Two fans blow warm air out through the back of a patrol robot. They hang on a removable panel, which must also keep hose jets out (IP55). Measured from the panel's middle:
- Wall opening: 364 wide, 104 high.
- The wall has ten M4 nuts in two rows, 122 apart, five in each at 95.5 spacing.
- A foam frame, 18 wide, lies round the opening. It is 1.5 thick, is squeezed to 1, and pushes back with about 20 kPa.
- Fans: 80 square, 80 g each, centred 90 to either side. Air passes a 76 circle; the 4.3 holes form a 71.5 square. A filter mat lies before each.
- Neighbours: a charging block starts 73 below, a handle 244 to the left and switches 257 to the right, seen from behind.
- No finger may reach the blades.
- Volume: 100 a year.

A flat panel is enough if it presses the foam everywhere. The longest stretch between screws is the 122 mm at each end. There the foam pushes with 0.36 N/mm, and the 72 mm of plain 1.9 mm aluminium between edge and slots bows about 0.4 mm. That is less than the 0.5 mm squeeze, so I need no folded rim. The panel is cut from 5052 sheet, 400 by 140, which covers the foam exactly and puts the screws in its middle.

Each fan blows through seven slots, 5 mm wide and 10 apart. Their lengths follow the 76 mm circle to within a millimetre, so they open only where air passes, and 5 mm keeps fingers out. The mat behind stops the water.

A fan of 80 g doesn't need four screws. Two 4.5 mm holes on a diagonal hold it with its mat.

CAD program (CadQuery, mm):

```python
"""Rear hatch. The origin lies 425 below the panel's middle, on its inner face; y runs up and z outward."""

import math
import cadquery as cq

SIDES = (1, -1)  # right, left as seen from behind; also up, down
SKIN = 1.9
CLEAR = {1.6: 1.8, 2.5: 2.9, 3: 3.4, 4: 4.5, 5: 5.5, 6: 6.6, 8: 9, 10: 11}  # ISO 273
HATCH_Z = 425
HATCH = (400, 140)
HATCH_SCREWS = [(i * (HATCH[0] / 2 - 9), HATCH_Z + j * (HATCH[1] / 2 - 9)) for i in (-1, -0.5, 0, 0.5, 1) for j in SIDES]
FAN = 80
FAN_PITCH = 71.5
FANS = [(s * 90, HATCH_Z) for s in SIDES]
FAN_SCREWS = [(x + s * FAN_PITCH / 2, y + s * FAN_PITCH / 2) for x, y in FANS for s in SIDES]

hatch = cq.Workplane("XY").moveTo(0, HATCH_Z).rect(*HATCH).extrude(SKIN).edges("|Z").fillet(8)
for k in range(-3, 4):
    hatch = (
        hatch.pushPoints([(x, y + 10 * k) for x, y in FANS])
        .slot2D(2 * math.sqrt((FAN / 2 - 2) ** 2 - (10 * k) ** 2), 5)
        .cutBlind(SKIN)
    )
hatch = hatch.pushPoints(HATCH_SCREWS + FAN_SCREWS).circle(CLEAR[4] / 2).cutBlind(SKIN)

result = hatch
```
